This is the visible top of a round robot vacuum. It frames the laser scanner and clamps the rubber button pad. Heights count from the deck under it; x runs to the rear from the body's centre.

- Deck: flat, with eight sockets of 5.1 mm bore, 4.5 deep, each with a 2.4 hole through its 1.6 floor. They stand at (-100, 0), (145, 0), (-100, ±102), (-40, ±116) and (105, ±100).
- Surround: a ridge 2.5 high, to be met flush. Its front half belongs to the bumper: it stands at radius 166 and moves up to 4.5 to the rear, and the bumper's lip slides under the plate's rim with 0.2 of clearance. Three stops have their inner ends at radius 160.2, at 0 and ±81 degrees from the rear.
- Scanner collar: 81.4 diameter, at x = -49.5.
- Button pad: at x = -131, round-ended, 22 by 47 with the long side across. Its flange is 27 by 52 and 1.5 thick, and lies on the deck. The pad's edge bevel begins at height 2.
- No fastener may show from above.
- 50,000 a year.

The plate has to lie flush, hide its fasteners and hold the pad, so I mould it in PC-ABS as a 2.5 mm disc. A diameter of 320 leaves 0.2 at the three stops, and the outer edge is bevelled.

The scanner's hole is 81.9 across, 0.25 clear all round, and flares at the top. The button opening has 0.2 of clearance. Under it a recess 1.6 deep takes the 1.5 flange with 0.1 to spare, so that the lip traps the pad without glue and without squeezing it. The plate is too limp for a recess of 1.2, which would squeeze the flange by 0.3: silicone of 50 Shore A (about 2.5 MPa), squeezed by a fifth over the 290 mm² under the lip, pushes up with about 150 N, and no screw stands ahead of x = -100. A strip of the plate 100 wide (130 mm⁴, 2300 MPa) would bend by 150 x 31³ / (3 x 2300 x 130) = 5 mm under it, so the plate would rise by about 0.3 at the pad and more at its front edge, and not be flush. With 0.1 to spare, even a flange moulded 0.1 too thick doesn't lift it. From above, a dish 0.2 deep falls toward the pad, and ends 0.3 above the start of the pad's bevel; a dish 0.5 deep would meet the bevel, but leave only 0.4 of lip. Where dish and recess overlap, the lip is 0.7 thick, the thinnest place. A finger that presses on it soon bears on the flange below.

Eight bosses, 4.6 across at their tips, reach down 4.5 to the socket floors. Their 1.8 pilot holes are 5.5 deep, for 2.2 mm thread-forming screws from below, and end 1.5 under the visible face.

CAD program (build123d, mm):

```python
"""Top plate. Here z counts from the floor, so the deck lies at 74.5."""

import math
from build123d import *

SIDES = (-1, 1)  # left, right
DRAFT = 0.6
LEAN = math.tan(math.radians(DRAFT))
DECK = 74.5
TOP = 77
PLATE_R = 160
PLATE_BOSSES = [(-100, 0), (145, 0)] + [(x, s * y) for x, y in ((-100, 102), (-40, 116), (105, 100)) for s in SIDES]
PLATE_BOSS_Z = 70
PILOT_S = 1.8
LIDAR_X = -49.5
COLLAR_R = 40.7
PAD_X = -131
PAD_SIZE = (22, 47)
DISH_W, DISH_DEPTH = 2, 0.2  # the top plate falls toward the pad, whose edge is bevelled
PAD_FLANGE, PAD_PLAY = 1.5, 0.1  # the flange lies free under the lip: squeezed, it would lift the plate


def polar(radius, angle, centre=(0, 0)):
    return centre[0] + radius * math.cos(math.radians(angle)), centre[1] + radius * math.sin(math.radians(angle))


def outline(*corners):
    """A polygon; a third number rounds that corner."""
    points = [corner[:2] for corner in corners]
    area = sum(a[0] * b[1] - b[0] * a[1] for a, b in zip(points, points[1:] + points[:1]))
    with BuildSketch() as sketch:
        Polygon(*(points if area > 0 else points[::-1]), align=None)
        for x, y, radius in (corner for corner in corners if len(corner) > 2 and corner[2]):
            fillet(sketch.vertices().sort_by_distance((x, y, 0))[0], radius)
    return sketch.sketch


def discs(diameter, *places):
    with BuildSketch() as sketch:
        with Locations(*(places or [(0, 0)])):
            Circle(diameter / 2)
    return sketch.sketch


def hull(a, ra, b, rb):
    """Two circles and the tangents between them."""
    way = math.degrees(math.atan2(b[1] - a[1], b[0] - a[0]))
    half = math.degrees(math.acos((ra - rb) / math.dist(a, b)))
    with BuildSketch() as sketch:
        with BuildLine():
            ThreePointArc(polar(ra, way + half, a), polar(ra, way + 180, a), polar(ra, way - half, a))
            Line(polar(ra, way - half, a), polar(rb, way - half, b))
            ThreePointArc(polar(rb, way - half, b), polar(rb, way, b), polar(rb, way + half, b))
            Line(polar(rb, way + half, b), polar(ra, way + half, a))
        make_face()
    return sketch.sketch


def prism(sketch, z0, z1, draft=DRAFT, on=Plane.XY):
    """A sketch drawn out from height z0 to z1, narrowing by the draft on the way."""
    solids = []
    for face in sketch.faces():
        solid = Solid.extrude(face.moved(Pos(0, 0, z0)), (0, 0, z1 - z0))
        if draft:
            walls = [f for f in solid.faces() if abs(f.normal_at().Z) < 0.5]
            solid = solid.draft(walls, Plane((0, 0, z0), z_dir=(0, 0, z1 - z0)), draft)
        solids.append(solid.moved(on.location))
    return Part(solids)


def pocket(sketch, z0, z1, draft=DRAFT, on=Plane.XY):
    add(prism(sketch, z0, z1, draft, on), mode=Mode.SUBTRACT)


def ring(section):
    """A section of (radius, z) corners, or a sketch of one, revolved about z."""
    sketch = outline(*section) if isinstance(section, list) else section
    with BuildPart() as body:
        revolve(Plane.XZ * sketch, Axis.Z)
    return body.part


def turned(section, places=((0, 0),), mode=Mode.ADD):
    body = ring(section)
    with Locations(*places):
        add(body, mode=mode)


def boss(places, z0, z1, diameter=4.4, pilot=PILOT_S, depth=7, taper=0.0, shape=discs):
    """Screw bosses from z0 to their seat at z1, then their pilot holes."""
    return prism(shape(diameter + 2 * LEAN * abs(z1 - z0), *places), z0, z1), prism(discs(pilot, *places), z1, z1 - math.copysign(depth, z1 - z0), taper)


def stand(*features):
    """Adds each feature's body, then cuts its hollows."""
    add([body for body, *_ in features])
    add([hollow for _, *hollows in features for hollow in hollows], mode=Mode.SUBTRACT)


def bosses(*sizes, **more):
    stand(boss(*sizes, **more))


def pad_plan(grow=0.0):
    reach = (PAD_SIZE[1] - PAD_SIZE[0]) / 2
    return hull((0, -reach), PAD_SIZE[0] / 2 + grow, (0, reach), PAD_SIZE[0] / 2 + grow)


with BuildPart() as plate:
    turned([(0, DECK), (PLATE_R, DECK), (PLATE_R, TOP - 0.6), (PLATE_R - 1.2, TOP), (0, TOP)])
    turned([(0, DECK), (COLLAR_R + 0.25, DECK), (COLLAR_R + 0.25, TOP - 0.5), (COLLAR_R + 0.9, TOP), (0, TOP)], [(LIDAR_X, 0)], Mode.SUBTRACT)
    pocket(Pos(PAD_X, 0) * pad_plan(0.2), DECK, TOP, 0)
    pocket(Pos(PAD_X, 0) * pad_plan(DISH_W), TOP, TOP - DISH_DEPTH, 70)
    pocket(Pos(PAD_X, 0) * pad_plan(2.8), DECK, DECK + PAD_FLANGE + PAD_PLAY, 0)
    bosses(PLATE_BOSSES, DECK, PLATE_BOSS_Z, 4.6, depth=5.5)

result = plate.part
```
